Measuring leads leave a gas-filled breaker through an 8 mm thick board of cast resin, and this stud carries one of them, at up to 5 A. On the gas side a 1.5 mm² stranded wire is soldered to it; on the outside a ring lug for M5, 0.8 thick, lies under a 1.2 conical washer and a 4.7 nut. The resin is cast round the stud and must stay tight against 1 bar while the nut is tightened; neighbouring studs stand 18 mm apart. With six in each breaker, 18,000 are needed a year.

Tightening the nut tries to turn the stud. Its pull stays within the brass, between thread and collar, but the gas and any tug on a lead load the stud endways, and any movement would open a leak along the resin. So the stud is keyed both ways: two collars of 10, knurled against turning, with a waist of 7 between them that the resin fills.

Were the collars smooth, only the bond of the resin would hold them against the nut. So the 2.5 of each collar that lies in the resin has a straight knurl of pitch 0.8, 10 over its crests, with 39 grooves 0.35 deep that the resin fills; the 1 that stands proud stays plain.

The collars stand 1 proud of the board on each side, so the lug clamps on brass and never on resin. Between neighbours 8 mm remain.

Free-cutting brass suits 18,000 turned pieces a year, and it solders well. The M5 end is 12 long, against 6.7 for lug, washer and nut, with an undercut at its root so that the thread can be cut clean. The tail is 4 in diameter and 10 long below the collar, with a cup 2 wide and 6 deep that takes the stranded wire and its solder.

CAD program (FreeCAD, mm):

```python
"""Terminal stud. Its waist and its knurled collars key it in the resin. The wire is soldered into the cup in its tail."""

import FreeCAD as App
import Part
from FreeCAD import Vector

BOARD_T = 8
STUD_COLLAR, STUD_WAIST, STUD_THREAD, STUD_TAIL, SOLDER_CUP = 10, (7, 2.5, BOARD_T - 2.5), 5, (4, 11), (2, 6)
KNURL = (39, 0.35)  # grooves round a collar, which make a pitch of 0.8, and their depth
COARSE = {4: 0.7, 5: 0.8, 6: 1, 8: 1.25, 10: 1.5, 12: 1.75, 14: 2}


def stepped(start, *steps, lead=0):
    """A shaft: (diameter, up to z) in turn; lead: the chamfer of its upper end."""
    points, z = [Vector(0, 0, start)], start
    for d, end in steps:
        points += [Vector(d / 2, 0, z), Vector(d / 2, 0, end)]
        z = end
    if lead:
        r = points.pop().x
        points += [Vector(r, 0, z - lead), Vector(r - lead, 0, z)]
    points += [Vector(0, 0, z), points[0]]
    return Part.Face(Part.makePolygon(points)).revolve(Vector(0, 0, 0), Vector(0, 0, 1), 360)


def relief(d):
    """Diameter and width of the undercut behind an outside thread, DIN 76 B."""
    return round(d - 1.55 * COARSE[d], 1), round(2.5 * COARSE[d], 1)


def knurl_grooves():
    """Of 90 degrees; they run through both collars, over the waist, but only as far as the resin."""
    count, deep = KNURL
    root, mouth = STUD_COLLAR / 2 - deep, deep + 0.02  # the cutters end just outside the collar, clear of each other
    grooves = []
    for k in range(count):
        section = Part.makePolygon([Vector(root, 0, 0), Vector(root + mouth, -mouth, 0), Vector(root + mouth, mouth, 0), Vector(root, 0, 0)])
        groove = Part.Face(section).extrude(Vector(0, 0, BOARD_T))
        groove.rotate(Vector(0, 0, 0), Vector(0, 0, 1), k * 360 / count)
        grooves.append(groove)
    return Part.makeCompound(grooves)


relief_d, relief_w = relief(STUD_THREAD)
stud = stepped(
    -STUD_TAIL[1],
    (STUD_TAIL[0], -1),
    (STUD_COLLAR, STUD_WAIST[1]),
    (STUD_WAIST[0], STUD_WAIST[2]),
    (STUD_COLLAR, BOARD_T + 1),
    (relief_d, BOARD_T + 1 + relief_w),
    (STUD_THREAD, BOARD_T + 13),
    lead=0.6,
)
cup = Part.makeCylinder(SOLDER_CUP[0] / 2, SOLDER_CUP[1], Vector(0, 0, -STUD_TAIL[1]))

result = stud.cut(cup).cut(knurl_grooves())
Part.show(result)
```
